- The driven arm of a small loader. It alone holds the bucket against twisting. Datum: the lift axis, x along the arm.
- Lift hub, inner side: 60 mm flange, 21.9 mm spigot 7 mm long, four M4 threads on a 47 mm circle, one on the arm's line. Washers are 9 mm.
- Tilt axis: at x = 90 mm.
- Tilt gearbox, outer side: 25 mm face, 14 mm boss 2 mm high, four M2.5 threads on a 20 mm circle at 45 degrees.
- Bucket axle, inner side: 30 mm flange, 13.97 mm pilot 3 mm long, held by the same screws. It must be in line with the gearbox.
- Bucket stop: a 6 mm pin rests on the arm's lower edge with its centre at x = 67.9 mm, 23.15 mm below the line, pressing with 160 N.
- Load: 45 N acting 121 mm to the side.
- 10 a year.

Twist governs this arm: 45 x 0.121 = 5.4 N m. The weakest place is the tip, where the bore leaves 20 mm of metal. In 6 mm plate the shear there is about 5,450 / (0.235 x 20 x 36) = 32 MPa, far below the yield of 6061-T6. A flat plate is enough, so it is laser-cut.

The thickness also suits the tip. One 14 mm bore takes the gearbox's 2 mm boss from outside and the axle's 3 mm pilot from inside, with 1 mm between them. That puts both on one centre.

The root is rounded to 29 mm, just outside the washers, which reach 28. The tip's 17 mm covers the 30 mm axle flange. Straight edges join the two, and the lower one passes exactly where the stop pin comes to rest.

The holes that locate parts are drilled and reamed in a jig, because a laser edge is too rough for them. The arm is then anodised dark grey.

The model, in FreeCAD:

```python
"""Left arm. It carries the whole bucket, and is twisted by it. The bore at its tip centres both the gearbox and the axle."""

import math

import FreeCAD as App
import Part
from FreeCAD import Vector

CLEAR = {2.5: 2.9, 3: 3.4, 4: 4.5, 5: 5.5, 6: 6.6}  # clearance holes, ISO 273 medium
ARM_L = 90
ARM_T = 6
HUB_PCD = 47
HUB_SPIGOT_D = 21.9
LEFT_ARM_R = 29
ARM_TIP_R = 17
TILT_PCD = 20
TILT_BOSS = 14


def polar(pcd, count, start=0):
    angles = [math.radians(start + 360 * k / count) for k in range(count)]
    return [Vector(pcd / 2 * math.cos(a), pcd / 2 * math.sin(a), 0) for a in angles]


def arm_outline(root_r):
    lean = (root_r - ARM_TIP_R) / ARM_L
    rise = (1 - lean**2) ** 0.5
    root_top = Vector(root_r * lean, root_r * rise, 0)
    root_bottom = Vector(root_r * lean, -root_r * rise, 0)
    tip_bottom = Vector(ARM_L + ARM_TIP_R * lean, -ARM_TIP_R * rise, 0)
    tip_top = Vector(ARM_L + ARM_TIP_R * lean, ARM_TIP_R * rise, 0)
    root = Part.Arc(root_top, Vector(-root_r, 0, 0), root_bottom)
    tip = Part.Arc(tip_bottom, Vector(ARM_L + ARM_TIP_R, 0, 0), tip_top)
    edges = [
        root.toShape(),
        Part.LineSegment(root_bottom, tip_bottom).toShape(),
        tip.toShape(),
        Part.LineSegment(tip_top, root_top).toShape(),
    ]
    return Part.Face(Part.Wire(edges))


def hole(diameter, centre):
    return Part.makeCylinder(diameter / 2, ARM_T + 2, centre - Vector(0, 0, 1))


ARM_BORE = HUB_SPIGOT_D + 0.1

arm = arm_outline(LEFT_ARM_R).extrude(Vector(0, 0, ARM_T))
tip_centre = Vector(ARM_L, 0, 0)

holes = [hole(ARM_BORE, Vector(0, 0, 0))]
holes += [hole(CLEAR[4], p) for p in polar(HUB_PCD, 4)]
holes.append(hole(TILT_BOSS, tip_centre))
holes += [hole(CLEAR[2.5], tip_centre + p) for p in polar(TILT_PCD, 4, 45)]

result = arm.cut(holes)
Part.show(result)
```
